Design the leg between a castor and the frame of a test aircraft that is rolled about a workshop. The castor's top plane is 135 mm above the floor, with an M8 stem that stands up 18 mm. Its wheel swivels with its axle 38 mm to the side of the stem's axis. The frame's underside is at 345 mm, and an M8 screw comes down from it 19 mm into the leg, on the same axis.

A horizontal 30 x 30 tie rail meets the leg's inner face with its axis 285 mm above the floor. Its end has a central M8 thread. A bracket below it fixes to the same face with an M6 screw, 220 mm above the floor.

If one wheel is off the floor, a leg carries 1,050 N. The legs come off before flight by undoing the top screws, and people handle them then. Eight a year.

Both end fixings are M8 on one axis, and the bracket wants an M6 fixing on the inner face. A 30 x 30 slotted profile in 6063-T6 has a central port and a slot on each face, so one sawn length does it all. The heights fix it at 345 - 135 = 210 mm.

Each end is tapped M8, 22 mm deep, which takes the 18 mm stem and the 19 mm of screw with a little to spare. One 9 mm hole crosses the leg 150 mm above its foot for the tie rail's screw. Its head lies in a 14 mm sink, 9 mm deep, on the outer face.

The section is about 366 mm², so 1,050 N makes only 3 MPa. The castor's wheel stands 38 mm off the leg's axis, and the 40 N m from that adds at most about 48 MPa at the sunk hole, counting only the profile's outer lips. The threads and slots set the size, not the load. Since the legs are handled, they are tumbled in plastic chips to take off the burrs.

The part in FreeCAD (millimetres):

```python
"""Leg, drawn lying down: +X is up, the origin is its middle, 240 mm above the floor, and +Z is its outer face."""

import FreeCAD as App
import Part
from FreeCAD import Vector

CORNER_R = 2
MOUTH, LIP, WIDE, SHOULDER, FLOOR, DEEP = 8, 2, 16.5, 5, 9, 8.75
RAIL, PORT_D, PORT_TAP, SINK_D, SINK_DEEP = 30, 6.8, 22, 14, 9  # 30 series, slot 8
FLOOR_Z = 405  # top of the frame's lower rails, above the workshop floor
UNDER_Z = FLOOR_Z - 2 * RAIL
TIE_RAIL_Z, CASTOR_H = 285, 135
CLEAR = {8: 9}  # clearance holes
UP = Vector(0, 0, 1)
ALONG = Vector(1, 0, 0)

length = UNDER_Z - CASTOR_H
start = -length / 2


def slot_outline(face):
    half = [(face + 1, MOUTH), (face - LIP, MOUTH), (face - LIP, WIDE), (face - SHOULDER, WIDE), (face - DEEP, FLOOR)]
    return [(z, w / 2) for z, w in half] + [(z, -w / 2) for z, w in reversed(half)]


rail = Part.makeBox(length, RAIL, RAIL, Vector(start, -RAIL / 2, -RAIL / 2))
rail = rail.makeFillet(CORNER_R, [e for e in rail.Edges if abs(e.CenterOfMass.x) < 0.01])

points = [Vector(start, y, z) for z, y in slot_outline(RAIL / 2)]
slot = Part.Face(Part.makePolygon(points + points[:1])).extrude(ALONG * length)
cuts = [slot.rotated(Vector(0, 0, 0), ALONG, angle) for angle in (0, 90, 180, 270)]

cuts.append(Part.makeCylinder(PORT_D / 2, length, Vector(start, 0, 0), ALONG))
corner = (RAIL - 6.8) / 2
for y in (-corner, corner):
    for z in (-corner, corner):
        cuts.append(Part.makeCylinder(1.8, length, Vector(start, y, z), ALONG))
rail = rail.cut(cuts)

# Where the cross hole enters the rail
mouth = Vector(TIE_RAIL_Z - (UNDER_Z + CASTOR_H) / 2, 0, RAIL / 2)
rail = rail.cut(Part.makeCylinder(CLEAR[8] / 2, RAIL, mouth, -UP))
rail = rail.cut(Part.makeCylinder(SINK_D / 2, SINK_DEEP, mouth, -UP))

for s in (-1, 1):
    rail = rail.cut(Part.makeCylinder(4, PORT_TAP, Vector(s * length / 2, 0, 0), ALONG * -s))  # M8

result = rail.removeSplitter()
Part.show(result)
```
